Each wheel of our garden cart has a rim made as two halves that meet at the wheel's middle plane; this is the half with the valve. At four per cart that makes 120,000 a year. Datum: the axle line and the middle plane.

The half is fixed to a hub tube, 40 mm outside, that reaches 23.5 mm from the plane, and to its opposite half. It carries one bead of a bought 6 inch tyre: seat 151.6 mm across, flange face 38 mm from the plane, flange no larger than 168 mm across. The valve needs an 11.5 mm hole, reachable from outside. The tyre runs at 2.1 bar. A wheel carries 1,060 N, doubled on bumps, plus side loads in turns. It gets wet.

Sheet steel, 1.2 mm S355, is blanked, deep drawn and pierced; at this volume the tools pay for themselves. All bends have a 3 mm inside radius, which the sheet can follow without tearing.

The centre is a shallow cone. At the hub it stands 6 to 7 mm off the middle plane, and it comes down to a flat ring 48 to 51 mm from the axle, where it touches the other half. The two centres therefore grip the hub about 13 mm apart and brace each other against side loads, which two flat discs lying together could not do.

From the ring the wall steps outward to the bead seat and ends in a flange 167 mm across. The valve hole sits in the sloping part between, so the valve points outward and can be reached. The 40.2 mm centre hole slips over the hub for welding. Zinc plating follows. Once welded, the two cones and the hub enclose a pocket, 12 mm wide at the hub. Acid and plating solution seep in where the flat rings merely touch; without a drain they couldn't be rinsed out, and would rust the wheel from within. The cone therefore has two 8 mm holes, opposite each other and centred 42 mm from the axle, which are pierced along with the centre hole. They lie in line with the valve hole. The wheel is plated on edge with the valve hole uppermost, so that the pocket drains through the lower hole and vents through the upper one.

The model, in CadQuery:

```python
"""Outer dish."""

from math import cos, radians, sin
import cadquery as cq

HUB_D = 40
SEAT_R, RIM_HALF, FLANGE_R, DISH_T, DISH_R = 75.8, 38, 83.5, 1.2, 3
DISH_HOLE, DISH_RISE = HUB_D + 0.2, 7  # the two centres are shallow cones, which stand apart on the hub and brace each other
DISH_LINE = [(DISH_HOLE / 2 - 2, DISH_RISE), (48, DISH_T / 2), (54, DISH_T / 2), (58, 13), (SEAT_R - DISH_T / 2, 23),
             (SEAT_R - DISH_T / 2, RIM_HALF + DISH_T / 2), (81, RIM_HALF + DISH_T / 2), (85, RIM_HALF + 4.5)]
VALVE_AT = tuple((a + b) / 2 for a, b in zip(*DISH_LINE[3:5]))
VALVE_TILT = 30
VALVE_HOLE = 11.5
DRAIN_R, DRAIN_D = 42, 8  # they drain and vent the pocket between the two cones when the wheel is plated


def strip(line, t, radius):
    """The section of a strip of thickness t that is bent along a centre line."""
    points = [cq.Vector(x, z) for x, z in line]
    normals = [cq.Vector(a.y - b.y, b.x - a.x).normalized() for a, b in zip(points, points[1:])]
    r = radius + t / 2  # bend radius of the centre line

    def bends(side):
        """Start, middle and end of each bend's arc, at a distance to the left of the centre line."""
        arcs = []
        for p, n1, n2 in zip(points[1:-1], normals, normals[1:]):
            turn = 1 if n1.cross(n2).z > 0 else -1
            centre = p + (n1 + n2) * (turn * r / (1 + n1.dot(n2)))
            reach = side - turn * r
            arcs.append([centre + n * reach for n in (n1, (n1 + n2).normalized(), n2)])
        return arcs

    start, end = points[0] + normals[0] * (t / 2), points[-1] + normals[-1] * (t / 2)
    back_end, back_start = points[-1] - normals[-1] * (t / 2), points[0] - normals[0] * (t / 2)

    section = cq.Workplane("XZ").moveTo(start.x, start.y)
    for a, middle, b in bends(t / 2):
        section = section.lineTo(a.x, a.y).threePointArc(middle, b)
    section = section.lineTo(end.x, end.y).lineTo(back_end.x, back_end.y)
    for a, middle, b in reversed(bends(-t / 2)):
        section = section.lineTo(b.x, b.y).threePointArc(middle, a)
    return section.lineTo(back_start.x, back_start.y).close()


VALVE = cq.Plane(
    origin=(VALVE_AT[0], 0, VALVE_AT[1]),
    xDir=(cos(radians(VALVE_TILT)), 0, sin(radians(VALVE_TILT))),
    normal=(-sin(radians(VALVE_TILT)), 0, cos(radians(VALVE_TILT))),
)
valve = True

# the bent strip, trimmed to the flange and the hub hole
dish = (
    strip(DISH_LINE, DISH_T, DISH_R)
    .revolve(360, (0, 0, 0), (0, 1, 0))
    .intersect(
        cq.Workplane("XY").circle(FLANGE_R).circle(DISH_HOLE / 2).extrude(2 * RIM_HALF, both=True)
    )
)
if valve:
    dish = dish.cut(cq.Workplane(VALVE).circle(VALVE_HOLE / 2).extrude(3, both=True))
    # the drain holes lie in line with the valve hole; the other half needs none
    dish = dish.cut(cq.Workplane("XY").pushPoints([(-DRAIN_R, 0), (DRAIN_R, 0)]).circle(DRAIN_D / 2).extrude(DISH_RISE))

result = dish
```
